- Turns a cleaning pad under a suction robot and lets air through its middle. Datum: wheel axis, glass at z = 0.
- Shaft from above: 8 mm with flats 6 mm apart, end at z 9.5, M3 thread in the end; 10 mm collar from z 16.6.
- Chassis: underside z 19, throat R26.4 up to z 21.8. A rubber lip at R36 reaches down to z 17.4 and needs a smooth closed track that bends it 0.4 mm.
- Pad ring from below: plate top z 7, open inside R46 down to the pad at z 5, centring bore R48.1 up to z 10, then a flared mouth up to z 11.4. Five equal clips, 11 mm wide, hook over an edge at R50, z 13, and pass on the torque. Users peel the ring off.
- Torque 1.5 N m, reversing; the pad pushes up with 31 N.
- Wet, with detergent.
- 120,000 a year.

The wheel has to be open in the middle, closed under the lip and strong at the shaft. Glass-filled nylon does this in one moulding.

A 13 mm hub holds the flats over 7 mm. A 1.5 mm floor below lies between the shaft's end and the screw, so the pad's push goes straight into the shaft.

Six spokes cross the air way. At 1.5 N m each carries about 10 N at R24, which bends its root, 3 mm thick and 7.5 mm high, with about 17 MPa. By R33 they thin to 1.5 mm, because thick ribs would leave sink marks in the seal's track above. That track is a 1.8 mm disc with its top at z 17.8.

A neck at R25.9 rises into the throat with 0.5 mm to spare. The skirt at R48 fits the ring's bore. A flange, z 11.5 to 13, has five notches down to R50; the clips stand in them and take the torque on their sides. Tapered mouths lead the clips in.

The part in build123d (millimetres):

```python
"""Wheel."""

from functools import cache
from build123d import *

ROOT_R = 0.5
DRAFT, RIB_DRAFT = 1, 0.6
DECK = 28.5  # height from which BEARINGS_Z and SHAFT_FOOT are measured
THROAT_R = 26.4
CASE_WALL = 1.6
BEARING = (8, 16, 5)
SPACER_L = 2.5
BEARINGS_Z = (CASE_WALL - 2 * BEARING[2] - SPACER_L, CASE_WALL - BEARING[2])
SHAFT_D = 8
SHAFT_AF = 6
COLLAR_T = 1
SHAFT_FOOT = -19
CLOTH = 5
RING_T = 2
CLIPS = 5
CLIP_W = 11
CLIP_R = 50
NOTCH_LEAD = 1
WHEEL_R, WHEEL_FLANGE_R, WHEEL_FLANGE_Z, WHEEL_TOP, WHEEL_WALL = 48, 52, 13, 17.8, 1.8
SPOKES, HUB_D, HUB_FOOT, NECK_TOP = 6, 13, 8, 21.3
SPOKE_T, SPOKE_THICK_R, WHEEL_RIB, SPOKE_THIN_R = 3, 28, 1.5, 33
UP = (Align.CENTER, Align.CENTER, Align.MIN)
CUT, COMMON, APART = Mode.SUBTRACT, Mode.INTERSECT, Mode.PRIVATE


def level(z):
    return Plane.XY.offset(z)


def drafted(sketch, height, draft=DRAFT):
    """A level sketch raised or lowered by height, narrowing as it goes."""
    with BuildPart() as part:
        for face in sketch.faces():
            extrude(face if face.normal_at().Z * height > 0 else -face, abs(height), taper=draft)
    return part.part


def turned(*outline):
    """A body about z from its (radius, z) corners; a third number rounds that corner."""
    with BuildPart() as part:
        with BuildSketch(Plane.XZ) as section:
            Polygon(*[corner[:2] for corner in outline], align=None)
            for r, z, rounding in [corner for corner in outline if len(corner) == 3]:
                fillet(section.vertices().sort_by_distance((r, z))[0], rounding)
        revolve(axis=Axis.Z)
    return part.part


def two_flats(d, across, z):
    with BuildSketch(level(z)) as sketch:
        Circle(d / 2)
        Rectangle(2 * d, across, mode=COMMON)
    return sketch.sketch


@cache
def make_wheel():
    foot, under, neck = CLOTH + RING_T, WHEEL_TOP - WHEEL_WALL, THROAT_R - 0.5
    flange, half = WHEEL_FLANGE_Z, CLIP_W / 2 + 0.2
    with BuildPart() as notch:
        with BuildSketch(Plane.YZ.offset(CLIP_R)):
            side = [(half + NOTCH_LEAD + 0.5, flange - 2), (half, flange - 1.5 + NOTCH_LEAD), (half, flange + 0.5)]
            Polygon(*side, *[(-y, z) for y, z in side[::-1]], align=None)
        extrude(amount=4, dir=(1, 0, 0))
    with BuildPart() as part:
        add(turned((WHEEL_R - 1.65, foot), (WHEEL_R - 0.6, foot), (WHEEL_R - 0.08, foot + 0.7), (WHEEL_R, flange - 1.5, 0.3),
                   (WHEEL_FLANGE_R, flange - 1.5), (WHEEL_FLANGE_R, flange), (WHEEL_R, flange, ROOT_R), (WHEEL_R - 0.07, WHEEL_TOP - 0.8),
                   (WHEEL_R - 0.9, WHEEL_TOP), (neck, WHEEL_TOP, ROOT_R), (neck - 0.06, NECK_TOP - 0.4), (neck - 0.4, NECK_TOP), (neck - 1.6, NECK_TOP),
                   (neck - 1.7, under), (WHEEL_R - WHEEL_WALL, under, ROOT_R)))
        with PolarLocations(0, CLIPS):  # the ring's clips stand in these notches and take the torque
            add(notch.part, mode=CUT)
        hub_top = DECK + BEARINGS_Z[0] - COLLAR_T - 0.1
        add(turned((0, HUB_FOOT), (HUB_D / 2 - 0.15, HUB_FOOT), (HUB_D / 2, under), (HUB_D / 2, hub_top), (0, hub_top)))
        with BuildSketch(level(under), mode=APART) as spoke:  # thick across the air way, where it carries the torque alone; thin under the seal's track, against sink
            side = [(HUB_D / 2 - 1, SPOKE_T / 2), (SPOKE_THICK_R, SPOKE_T / 2), (SPOKE_THIN_R, WHEEL_RIB / 2), (WHEEL_R - 1, WHEEL_RIB / 2)]
            Polygon(*side, *[(x, -y) for x, y in side[::-1]], align=None)
        with PolarLocations(0, SPOKES):
            add(drafted(spoke.sketch, HUB_FOOT + 0.5 - under, RIB_DRAFT))
        extrude(two_flats(SHAFT_D + 0.08, SHAFT_AF + 0.08, DECK + SHAFT_FOOT), 10, mode=CUT)
        chamfer(part.faces().filter_by(Plane.XY).filter_by(lambda f: abs(f.center().Z - hub_top) < 0.01)[0].inner_wires()[0].edges(), 0.3)
        Cylinder(1.7, hub_top, align=UP, mode=CUT)
    return part.part


result = make_wheel()
```
